A robotic mower's outer shell floats and serves as its bumper. A plastic tube hangs from the shell's nose with a magnet in its open lower end, 15 mm across and flush with the end. I need the piece that shuts the magnet in and softens the blow when the shell reaches the end of its travel.

Take z = 0 at the tube's end, upward. The tube is 19.4 mm across there and widens upward by 0.5° a side. A cross rib starts at z = 12. The tube moves inside a round fence on the chassis, about 38 mm wide inside, which stands from z = -5 to z = 7. The shell needs at least 6 mm of free travel every way from the fence's centre.

At full speed the chassis brings 0.4 J into the stop. The place is wet and gritty. The piece is fitted by hand, without glue, and must stay on. 30,000 a year.

One soft cup can do both jobs, so I mould it in TPE, which springs back, stands water and needs no curing.

The outside is 25 mm across, and about 25.3 mm once the cup is stretched over the tube. In a 38 mm fence that leaves about 6.3 mm every way, a little over the 6 mm asked, and a cushion almost 3 mm thick round the tube. The outside tapers by 0.7° a side for the mould.

The bore is 19 mm at its floor, 0.4 mm less than the tube, so the cup is stretched on and grips. It widens upward with the tube, which keeps the grip even.

A 1.5 mm floor covers the magnet. It ends 3.5 mm above the floor of the fence, so grit doesn't lift the shell. The wall reaches up to z = 11, 1 mm short of the cross rib. It therefore covers the whole height at which the fence can touch.

The part in build123d (millimetres):

```python
"""Bump buffer. Shuts the magnet in, and cushions the nose pin (the shell's tube) in its fence.

Heights are the mower's own: the tube's end, z = 0 in the brief, lies at z = 149 here.
"""

import math
from build123d import *

NOSE_PIN_D = 19.4
NOSE_PIN_Z = 149
BUFFER_D, BUFFER_Z = 25, (147.5, 160)


def slope(degrees):
    return math.tan(math.radians(degrees))


def cone(d, z0, z1, draft=1.0, at=(0, 0)):
    """A round of diameter d at z0, which narrows toward z1."""
    plane = Plane((*at, z0), x_dir=(1, 0, 0), z_dir=(0, 0, z1 - z0))
    if not draft:
        return Solid.make_cylinder(d / 2, abs(z1 - z0), plane)
    return Solid.make_cone(d / 2, d / 2 - abs(z1 - z0) * slope(draft), abs(z1 - z0), plane)


class Round(BasePartObject):
    """A boss or hole of diameter d at z0, which narrows toward z1 by the draft."""

    def __init__(self, d, z0, z1, draft=1.0, mode=Mode.ADD):
        super().__init__(cone(d, z0, z1, draft), mode=mode)


low, high = BUFFER_Z
with BuildPart() as buffer:
    Round(BUFFER_D, high, low, 0.7)
    Round(NOSE_PIN_D - 0.4, NOSE_PIN_Z, high, -0.5, Mode.SUBTRACT)

result = buffer.part
```
